- Keeps the head of a knife tool from turning while its barrel is steered.
- Datum: the barrel's axis and the holder's top face; x forward, y sideways.
- It catches a fixed upright pin, 6 mm across, at x = 26, y = 27 mm, which ends 30 mm above datum. The tool is lowered onto the pin from above.
- It bolts to the flat side of a housing at y = 21 mm. The face ends at x = 20 mm and has two M4 threads, 8 mm deep, at x = 13 mm, 19 and 32 mm above datum.
- A collar, 55 mm across, turns below, up to 10 mm above datum. It can also be screwed on 15.5 mm lower on the barrel; the housing and its threads then sit 15.5 mm higher above datum than given here.
- Carriage acceleration puts 22 N on the pin, sideways, both ways.
- Nothing may stand further out than y = 38 mm.
- Number a year: 800.

The bracket has to slide down over the pin and then stop the head both ways along y. A fork does that. I mill it from 6061 as a block 26 × 12 × 34 mm, cut away by 10 mm under its rear 15 mm, with an upright slot in its front end.

The slot is 6.1 mm wide, so the head can rock only 0.1 mm at the pin, and 9 mm deep. It is open at the front, so the pin's distance in x needn't be exact. Up to x = 20 mm the block starts 13.5 mm above datum, clear of the collar. In front of that it starts at 3.5 mm, slot included, and overlaps the pin by 26.5 mm.

The longer front is for the collar's lower place, where the bracket sits 15.5 mm higher. A block with a level underside would start 29 mm above datum there and catch just 1 mm of the pin, too little to hold the head. The front starts at 19 mm and catches 11 mm. When the collar is in its upper place, the front hangs beside it: its nearest corner is 29 mm from the barrel's axis, and passes the collar with over 1 mm to spare.

Each prong is 2.95 mm thick. Even with 22 N at its tip, and only the 11 mm that catch the pin in the collar's lower place to carry it, bending is 22 × 6 / 16 mm³ = 8.3 MPa. A push at the front's lower end also bends it where it leaves the block above: if one prong took that alone, it would see 22 × 10 / 16 mm³ = 14 MPa. Both are little for 6061.

Two 8 mm counterbores leave 6 mm under the heads. M4 × 12 screws then have 6 mm of thread in the housing, and their heads lie 2 mm below the outer face, which is at y = 33 mm.

The part in build123d (millimetres):

```python
"""Bracket. Its origin is the block's lower rear corner on the housing: x = 5, y = 21 mm, 13.5 mm above datum.

BRACKET_Z and BRACKET_SCREW_ZS count from 158 mm below datum.
"""

from build123d import *

M4_CLEAR = 4.5
M4_BORE = 8
BRACKET_X, BRACKET_L, BRACKET_T, BRACKET_Z, BRACKET_H, BRACKET_R = 5, 26, 12, 171.5, 24, 1.5
FORK_W, FORK_L, BRACKET_SCREW_X, BRACKET_SCREW_ZS, BRACKET_GRIP = 6.1, 9, 13, (177, 190), 6
HOUSING_RIGHT_X, BRACKET_DROP = 20, 10  # in front of the housing the fork reaches further down, to catch the pin in the collar's lower place too


def on_side(x, y, z, way=None):
    """A place whose z runs across the head, outward unless a way is given."""
    return Plane((x, y, z), x_dir=(1, 0, 0), z_dir=(0, way or (1 if y > 0 else -1), 0)).location


with BuildPart() as bracket:
    with BuildSketch(Plane.XY.offset(-BRACKET_DROP)) as outline:
        Rectangle(BRACKET_L, BRACKET_T, align=Align.MIN)
        fillet(outline.vertices().group_by(Axis.Y)[-1], BRACKET_R)
        with Locations((BRACKET_L, BRACKET_T / 2)):
            SlotOverall(2 * FORK_L, FORK_W, mode=Mode.SUBTRACT)
    extrude(amount=BRACKET_H + BRACKET_DROP)
    Box(HOUSING_RIGHT_X - BRACKET_X, BRACKET_T, BRACKET_DROP, align=(Align.MIN, Align.MIN, Align.MAX), mode=Mode.SUBTRACT)  # room for the collar
    with Locations(*[on_side(BRACKET_SCREW_X - BRACKET_X, BRACKET_T, z - BRACKET_Z) for z in BRACKET_SCREW_ZS]):
        CounterBoreHole(M4_CLEAR / 2, M4_BORE / 2, BRACKET_T - BRACKET_GRIP)

result = bracket.part
```
